This is the fixed foot of a desktop robot arm, used indoors, 200 a year, within a 70 mm square. Heights are from the board, which takes four 2 mm screws near the square's corners on a 68 mm circle. A servo stands shaft up on the centre, its 22.2 × 11.8 mm case starting at 3 mm and its tabs resting at 19 mm, with tab holes 19 mm to one side of the shaft and 8.6 mm to the other along a diagonal; its lead leaves the nearer end at 7.5 mm and ends in an 8 × 2.6 mm socket. The servo carries a 62 mm disc with its underside at 30 mm and a groove in it, 54.8 to 58 mm across and 2 mm deep; the disc must turn freely, be centred here, and rest here with 3.3 N near its edge when the arm tilts it, while the servo can stall at 0.18 N m.

The drum has to hold a servo, catch a tilting disc and let a lead out. At 200 a year it is printed in PLA, floor down, without a mould.

The wall is 2 mm and thickens to a 3.2 mm rim, whose underside slopes so that it prints without support. On the rim a land 1.4 mm wide stands at 29.8 mm. The disc clears it by 0.2 mm and touches only when it tilts. Inside the land a ring 57.6 mm across centres the groove with 0.2 mm a side.

Two posts, 23 mm apart, carry the tabs at 19 mm. The post at the lead end is open to one side under a 45° roof, so the servo slides in with its lead unbent. The wall opening is 9 mm, because the socket measures 8.4 mm across its diagonal. Four ears, 3 mm thick, sit on the diagonals, where they stay inside the drum's own 62 mm square.

CAD program (OpenSCAD, mm):

```openscad
// Base drum.

$fn = 192;
eps = 0.01;

SERVO_LENGTH = 22.2;
SERVO_WIDTH = 11.8;
SERVO_TOP = 26.8;
SERVO_MID = (SERVO_WIDTH - SERVO_LENGTH) / 2;  // middle of the case, from the shaft
TAB_UNDER = 16;
TAB_PITCH = 27.6;
TAB_HOLES = [SERVO_MID - TAB_PITCH / 2, SERVO_MID + TAB_PITCH / 2];
LEAD_Z = 4.5;
SEAT_PLAY = 0.4;  // a side, round the case where it isn't seated
PILOT_D = 1.6;
LEAD_IN = 0.4;  // chamfer on seats and ends
DRUM_D = 62;
DRUM_HEIGHT = 29.5;
DRUM_WALL = 2;
DRUM_FLOOR = 2;
RIM_WIDTH = 3.2;
RIM_HEIGHT = 3;
// greased land on the rim, inside the open seam: it catches the disc as that tilts,
// and the horn screw can't clamp the two
LAND_D = 60.4;
LAND_GAP = 0.2;
SPIGOT_WALL = 1;
SPIGOT_HEIGHT = 1.6;
EARS = 4;
EAR_ANGLE = 45;
EAR_CIRCLE_D = 68;
EAR_WIDTH = 6;
EAR_THICK = 3;
EAR_HOLE_D = 2.5;
EAR_CORNER = 2.2;
LEAD_HOLE_D = 9;
LEAD_HOLE_Z = 8.5;
POST_LENGTH = 7;
POST_WIDTH = 14;
POST_SHIFT = 2;
DISC_GAP = 0.5;
DISC_Z = DRUM_HEIGHT + DISC_GAP;
DOME_GAP = 0.2;  // the disc stays clear of the base servo
BASE_SERVO_Z = DISC_Z - DOME_GAP - SERVO_TOP;
CORNER_R = 1;
CORE_D = 1.2;
LEAD_WAY = 5;  // room for the base servo's lead under its post

outside = DRUM_D / 2;
inside = DRUM_D / 2 - DRUM_WALL;
rim = outside - RIM_WIDTH;
rim_foot = DRUM_HEIGHT - RIM_HEIGHT;
land = LAND_D / 2;
land_top = DISC_Z - LAND_GAP;
spigot = rim + SPIGOT_WALL;
spigot_top = DISC_Z + SPIGOT_HEIGHT;
post_top = BASE_SERVO_Z + TAB_UNDER;

module rounded_rectangle(length, width, r) {
    offset(r = r)
        square([length - 2 * r, width - 2 * r], center = true);
}

module shell() {
    rotate_extrude()
        polygon([
            [0, 0], [outside, 0], [outside, DRUM_HEIGHT], [land, DRUM_HEIGHT], [land, land_top],
            [spigot, land_top], [spigot, spigot_top - LEAD_IN], [spigot - LEAD_IN, spigot_top], [rim, spigot_top],
            [rim, rim_foot], [inside, rim_foot - RIM_HEIGHT], [inside, DRUM_FLOOR], [0, DRUM_FLOOR]
        ]);
}

module ears() {
    linear_extrude(EAR_THICK)
        difference() {
            for (i = [0 : EARS - 1])
                rotate(EAR_ANGLE + i * 360 / EARS)
                    difference() {
                        translate([EAR_CIRCLE_D / 2 - EAR_WIDTH / 2, 0])
                            rounded_rectangle(2 * EAR_WIDTH, EAR_WIDTH, EAR_CORNER);
                        translate([EAR_CIRCLE_D / 2, 0])
                            circle(d = EAR_HOLE_D);
                    }
            circle(outside - DRUM_WALL / 2);  // ends within the wall
        }
}

// the space for the servo's case, with a chamfer at the top of each post
module servo_gap() {
    half = SERVO_LENGTH / 2 + SEAT_PLAY;
    flared = half + LEAD_IN + eps;
    translate([SERVO_MID, -POST_SHIFT, 0])
        rotate([90, 0, 0])
            linear_extrude(POST_WIDTH + 2, center = true)
                polygon([
                    [-half, 0], [half, 0], [half, post_top - LEAD_IN], [flared, post_top + eps],
                    [-flared, post_top + eps], [-half, post_top - LEAD_IN]
                ]);
}

// the post at the lead end is open to one side, so the lead slides under it unbent
module lead_way() {
    back = -LEAD_WAY / 2;
    edge = POST_WIDTH / 2 - POST_SHIFT + eps;
    eaves = BASE_SERVO_Z + LEAD_Z + CORE_D;
    rotate([90, 0, 90])
        linear_extrude(SERVO_WIDTH / 2 + 2 * POST_LENGTH)
            polygon([[back, 0], [edge, 0], [edge, eaves + edge - back], [back, eaves]]);
}

// two posts under the servo's tabs
module posts() {
    difference() {
        translate([SERVO_MID, -POST_SHIFT, DRUM_FLOOR - eps])
            linear_extrude(post_top - DRUM_FLOOR + eps)
                rounded_rectangle(SERVO_LENGTH + 2 * POST_LENGTH, POST_WIDTH, CORNER_R);
        servo_gap();
        for (x = TAB_HOLES)
            translate([x, 0, 0])
                cylinder(d = PILOT_D, h = post_top + eps);
        lead_way();
    }
}

module lead_hole() {
    flare = inside + LEAD_IN - rim;
    translate([rim, 0, LEAD_HOLE_Z])
        rotate([90, 0, 90]) {
            cylinder(d = LEAD_HOLE_D, h = RIM_WIDTH + 1);
            cylinder(r1 = LEAD_HOLE_D / 2 + flare, r2 = LEAD_HOLE_D / 2, h = flare);  // lead-in for the socket
        }
}

difference() {
    union() {
        shell();
        ears();
        rotate(EAR_ANGLE)  // the servo's lead end faces the opening in the wall
            posts();
    }
    rotate(EAR_ANGLE)
        lead_hole();
}
```
